- Bolting seat on top of the arm that carries a vacuum lifter under a crane's boom.
- Arm: square steel tube, 76.2 mm, wall 6.35 mm, level, can be welded. Its top face and centre line are the datum.
- Above: a bracket's foot, 12.7 mm thick, flat. It is held by six M10 bolts in three rows 85 mm apart, 51 mm either side of the centre line, put in from above.
- Room: an electrics box begins 116 mm behind the rear row.
- Load: a 300 kg pane hangs 0.88 m ahead of the middle row, which puts about 6.4 kN of pull on each front bolt.
- The arm is unbolted now and then for transport or repair.
- Used outdoors, 150 a year.

The bolts stand outside the tube, 13 mm from its sides, so the arm needs a wider plate welded on top. I tap the threads straight into it; nuts under the overhang would be awkward beside the tube.

The plate is 12.7 mm S355, cut by laser. An M10 × 25 bolt passes the bracket's foot and fills 12.3 mm of thread, more than its own diameter, without coming out below.

Bending is mild. A front bolt pulls 6.4 kN at 13 mm from the tube's side. Over 40 mm of plate that is 83,000 N mm / 1,075 mm³ = 77 MPa.

At 130 by 210 mm the plate leaves 14 mm beside the bolts and 20 mm beyond the end rows. The rear edge stays 96 mm clear of the box. Both long edges overhang the tube by 27 mm, which gives the welder an open corner along its whole length.

CAD program (CadQuery, mm):

```python
"""Arm pad. z = 0 is the arm's top face and x = 0 its centre line; y counts from the crane's slewing axis, and the load hangs toward -y."""

import cadquery as cq


def grid(us, vs):
    return [(u, v) for u in us for v in vs]


T13 = 12.7
FOOT_PLATE_Y, FOOT_PLATE_HALF, FOOT_BOLTS = (-2320, -2110), 65, grid((-51, 51), (-2300, -2215, -2130))

t = T13

result = (
    cq.Workplane("XY")
    .center(0, sum(FOOT_PLATE_Y) / 2)
    .rect(2 * FOOT_PLATE_HALF, FOOT_PLATE_Y[1] - FOOT_PLATE_Y[0])
    .extrude(t)
    .edges("|Z")
    .fillet(10)
    .cut(cq.Workplane("XY").pushPoints(FOOT_BOLTS).circle(10 / 2).extrude(t))
)
```
